A spur pinion slides onto a keyed 28 mm motor shaft and has to be drawn up against the shaft's shoulder and kept there. The shaft ends 30 mm inside the pinion's bore and has an M8 thread in its end. Please design the piece between the M8 cap screw, whose head is 13 mm across, and the pinion's end face.

That face has a 28 mm bore, and the tooth roots lie on a 49 mm circle. The mating gear's teeth begin 1 mm behind the face, so nothing may reach out over the roots. The screw is set to 8 kN, and the straight teeth add no thrust. The piece runs in grease at up to 4,500 rpm. One a robot, 300 a year.

All this piece does is bridge a 28 mm hole under a small screw head, so it is a thick washer. The outside is 40 mm, which bears on a ring about 5 mm wide round the bore and stays 4.5 mm inside the tooth roots. The hole is 9 mm, the usual clearance for M8.

Bending sets the thickness. The head pushes near a radius of 5.5 mm and the pinion holds at about 17. Across a diameter that makes 8,000 / π × 11.5 = 29,000 N mm, on a section of 31 x 5 mm: about 230 MPa. C45 bears that, while mild steel would be at its limit.

It is turned from bar and parted off, which leaves it round and balanced at speed. Small chamfers on the edges are the only other detail.

The part in OpenSCAD (millimetres):

```openscad
// S pinion cap.

$fn = 96;

LEAD = 0.5;  // lead-in chamfer
CLEAR = 9;   // clearance hole of the M8 screw

diameter = 40;
length = 5;

// Draws a pinion onto its motor's shaft.
module pinion_cap() {
    r_out = diameter / 2;
    r_in = CLEAR / 2;

    rotate_extrude()
        polygon([
            // outside, with a lead-in on every edge that stands out
            [r_out - LEAD, 0],
            [r_out, LEAD],
            [r_out, length - LEAD],
            [r_out - LEAD, length],
            // inside
            [r_in + LEAD, length],
            [r_in, length - LEAD],
            [r_in, LEAD],
            [r_in + LEAD, 0]
        ]);
}

pinion_cap();
```
